- Turns a hexagon bar, 12 mm across flats (h11), that is pushed right through a gear motor. Bars enter from the mounting side.
- Datum: output axis and the worm wheel's middle plane.
- Wheel: bronze, 7 mm wide, bore 21 mm, four 3 mm holes on a 13.5 mm radius, tooth roots at 17.5 mm radius. Its teeth are cut after it is joined to this part.
- Plain bearings on both sides: 18.4 mm bore at 16.1 mm from the middle, widening toward the wheel by 0.012 mm on radius per mm. Their inner ends, at 5.5 mm, take thrust.
- The worm passes 17.7 mm from the axis.
- Loads: 7 N m peak, 200 N sideways, 74 N along the axis.
- 30,000 a year, greased.

Hub and wheel must act as one piece at 7 N m. Zinc is die-cast straight into the bronze wheel, so no key or press fit is needed. The metal fills the four holes: 7 N m at 13.5 mm is 519 N, and on four 7.1 mm² plugs, each held at both ends, that is 9 MPa.

A flange on each face locks the wheel sideways. It ends at 16 mm radius, clear of the worm and of the cutter at the tooth roots. Its outer face, 5.2 mm from the middle, leaves 0.3 mm of float to each bearing.

The journals are 18.1 mm with the bearings' own slight taper, which also releases the casting. Clearance is thus an even 0.15 mm. Round the hexagon's corners 2.1 mm of wall remain, and torsion is about 8 MPa.

The hexagon is cast with draft and broached to 12 mm. A cone at the mounting end guides the bar in.

The model, in CadQuery:

```python
"""Output hub. Cast into the wheel, with a flange on each side of it. As cast, the hexagon narrows toward the middle; it is broached to size."""

import math
import cadquery as cq

RUNNING_MOULDED = 0.3
MODULE = 0.8
TEETH = 46
WORM_PITCH_D = 10
LEAD_ANGLE = math.degrees(math.asin(MODULE / WORM_PITCH_D))
WORM_LEAD = math.pi * MODULE / math.cos(math.radians(LEAD_ANGLE))
WHEEL_PITCH_D = TEETH * WORM_LEAD / math.pi
WHEEL_D = WHEEL_PITCH_D + 2 * MODULE
WHEEL_Y, WHEEL_BORE, THRUST_Y = 3.5, 21, 5.2
ANCHORS, ANCHOR_D, ANCHORS_AT = 4, 3, 13.5  # the hub's zinc runs through these holes
HEX_AF = 12  # takes hexagon bar 12 h11, EN 10278
HUB_BORE, HUB_Y = 18.4, 16.5
HUB_FAR_Y = 20
HUB_D = HUB_BORE - RUNNING_MOULDED
JOURNAL_TAPER = 0.012  # on radius per mm, for journals and plain bearings alike
HUB_FILLET = 0.5
FLANGE_R = 16
CUP_BOSS_Y = 16.1


def wheel_blank():
    return (
        cq.Workplane("XY")
        .circle(WHEEL_D / 2)
        .circle(WHEEL_BORE / 2)
        .polarArray(ANCHORS_AT, 0, 360, ANCHORS)
        .circle(ANCHOR_D / 2)
        .extrude(WHEEL_Y, both=True)
    )


def radius(y):
    return HUB_D / 2 + (CUP_BOSS_Y - y) * JOURNAL_TAPER


near, far = (
    [
        (0, side * end),
        (radius(end), side * end),
        (radius(THRUST_Y), side * THRUST_Y),
        (FLANGE_R - 0.1, side * THRUST_Y),
        (FLANGE_R, side * WHEEL_Y),
    ]
    for side, end in ((1, HUB_Y), (-1, HUB_FAR_Y))
)

hub = (
    cq.Workplane("XZ")
    .polyline(near + far[::-1])
    .close()
    .revolve(360, (0, 0), (0, 1))
    .edges("%CIRCLE")
    .filter(lambda e: e.radius() < WHEEL_BORE / 2)  # both ends of each journal
    .fillet(HUB_FILLET)
    .cut(wheel_blank())
)

hexagon = (
    cq.Workplane("XY", origin=(0, 0, -HUB_FAR_Y))
    .polygon(6, HEX_AF / math.cos(math.radians(30)))
    .extrude(HUB_FAR_Y + HUB_Y)
)

# lead-in for the bar
lead_in = cq.Solid.makeCone(HEX_AF / 2 + 1.2, HEX_AF / 2 - 0.8, 1.2, pnt=cq.Vector(0, 0, -HUB_FAR_Y))

result = hub.cut(hexagon).cut(cq.Workplane(obj=lead_in))
```
